- Needed: 300 a year, for a classroom robot kit.
- It holds an upright acrylic tube, 25 outside, 150 long, about 26 g, above a deck. The stones in the tube rest on the deck and do not load this part.
- Datum: the tube's axis, at the level of the post tops.
- It stands on two brass posts, M3 thread 8 deep, 4.7 across flats, with centres 22.7 from the axis and 7.5 to either side.
- The tube's lower end is 23.5 below the datum. Its height is set with a gauge, so the tube must slide freely until it is fixed, then stay.
- Pupils release and reset it often, with a screwdriver, and will knock the tube now and then.
- The acrylic must not be scratched or cracked.

A tube that slides and then stays wants a split ring. The bore is 25.2; closing it onto 25 takes 0.2 x π = 0.6 mm, and the slit offers 2 mm.

I print it flat in PETG, so that the beads run round the ring and take the pull along their length. The ring's wall is 2.2 mm. A window up to 3.7 mm wide separates it from the mounting tail, so the ring can flex while the tail stays still on its posts.

The body is 4.5 thick, but the ears rise to 8.5 to give an M3 pinch screw material above and below its 3.4 hole. Together they are 10.5 wide between the screw's head and the nut, which suits an M3 x 14 screw. On a plain face nothing would hold the nut: it could turn with the screw, and a screwdriver alone would not be enough. The ear on the nut's side is therefore 2 mm thicker, with a hexagon pocket 5.7 across flats and 2 deep in the added material, two of its flats upright. Both ears reach 21.3 from the axis, which leaves a 1.75 mm wall beside the pocket; a reach of 20.3 would leave only 0.75. The ears' lower outer edges are chamfered, because a round cannot rise from the printer's bed.

Two countersunk M3 x 10 screws enter the posts by 5.5 mm. The grip is short for a 150 mm tube, so after a hard knock the tube may need resetting.

CAD program (CadQuery, mm):

```python
"""Clamp."""

import math
import cadquery as cq

M3_SINK = 6.3
CLAMP_T = 4.5
CLAMP_BORE = 25.2
CLAMP_R = 14.8
TAIL_L, TAIL_W, WINDOW_R, WINDOW_W, WINDOW_CORNER_R = 27.5, 24.0, 18.5, 19.0, 3.0
CLAMP_SCREW_X, CLAMP_SCREW_PITCH = 22.7, 15.0
EAR_REACH, EAR_L, EAR_H, EAR_W, EAR_R, SLIT = 21.3, 9.0, 8.5, 10.5, 2.0, 2.0  # EAR_W lies between the screw's head and the nut
PINCH_X, PINCH_Z, PINCH_CLEAR = -16.7, 4.2, 3.4
NUT_AF, NUT_DEPTH = 5.7, 2.0  # the pocket lies in extra thickness on the nut's ear
CLAMP_HOLES = [(CLAMP_SCREW_X, side * CLAMP_SCREW_PITCH / 2) for side in (-1, 1)]


def tangent(point, centre, radius, side):
    """Where a line from the point touches the circle; side 1 is anticlockwise of the point."""
    dx, dy = point[0] - centre[0], point[1] - centre[1]
    angle = math.atan2(dy, dx) + side * math.acos(radius / math.hypot(dx, dy))
    return centre[0] + radius * math.cos(angle), centre[1] + radius * math.sin(angle)


corner = (TAIL_L, TAIL_W / 2)
x, y = tangent(corner, (0, 0), CLAMP_R, 1)

window_x = math.sqrt(WINDOW_R**2 - (WINDOW_W / 2) ** 2)
window = (  # it lets the ring flex
    cq.Workplane("XY")
    .moveTo(0, -WINDOW_W / 2)
    .lineTo(window_x, -WINDOW_W / 2)
    .threePointArc((WINDOW_R, 0), (window_x, WINDOW_W / 2))
    .lineTo(0, WINDOW_W / 2)
    .close()
    .extrude(CLAMP_T)
    .edges("|Z")
    .edges(">X")
    .fillet(WINDOW_CORNER_R)
)

nut_face = EAR_W / 2 + NUT_DEPTH
ears = (
    cq.Workplane("XZ", origin=(0, nut_face, 0))
    .center(EAR_L / 2 - EAR_REACH, EAR_H / 2)
    .rect(EAR_L, EAR_H)
    .extrude(EAR_W + NUT_DEPTH)
    .edges("|Y and >Z")
    .fillet(EAR_R)
    .edges("|Y and <Z and <X")
    .chamfer(EAR_R / 2)  # a round cannot rise from the printer's bed
)

bore = cq.Workplane("XY").circle(CLAMP_BORE / 2).extrude(EAR_H)
slit = cq.Workplane("XY", origin=(-EAR_REACH, 0, 0)).box(EAR_REACH, SLIT, EAR_H, centered=(True, True, False))
pinch = cq.Workplane("XZ", origin=(PINCH_X, 0, PINCH_Z)).circle(PINCH_CLEAR / 2).extrude(EAR_W, both=True)
nut = (  # it keeps the nut from turning
    cq.Workplane("XZ", origin=(PINCH_X, nut_face, PINCH_Z))
    .transformed(rotate=(0, 0, 30))
    .polygon(6, 2 * NUT_AF / math.sqrt(3))
    .extrude(NUT_DEPTH)
)

clamp = (
    cq.Workplane("XY")
    .polyline([(x, -y), (TAIL_L, -TAIL_W / 2), corner, (x, y)])
    .close()
    .extrude(CLAMP_T)
    .cut(window)
    .union(cq.Workplane("XY").circle(CLAMP_R).extrude(CLAMP_T))
    .union(ears)
    .cut(bore)
    .cut(slit)
    .cut(pinch)
    .cut(nut)
    .copyWorkplane(cq.Workplane("XY", origin=(0, 0, CLAMP_T)))
    .pushPoints(CLAMP_HOLES)
    .cskHole(PINCH_CLEAR, M3_SINK, 90)
)

result = clamp
```
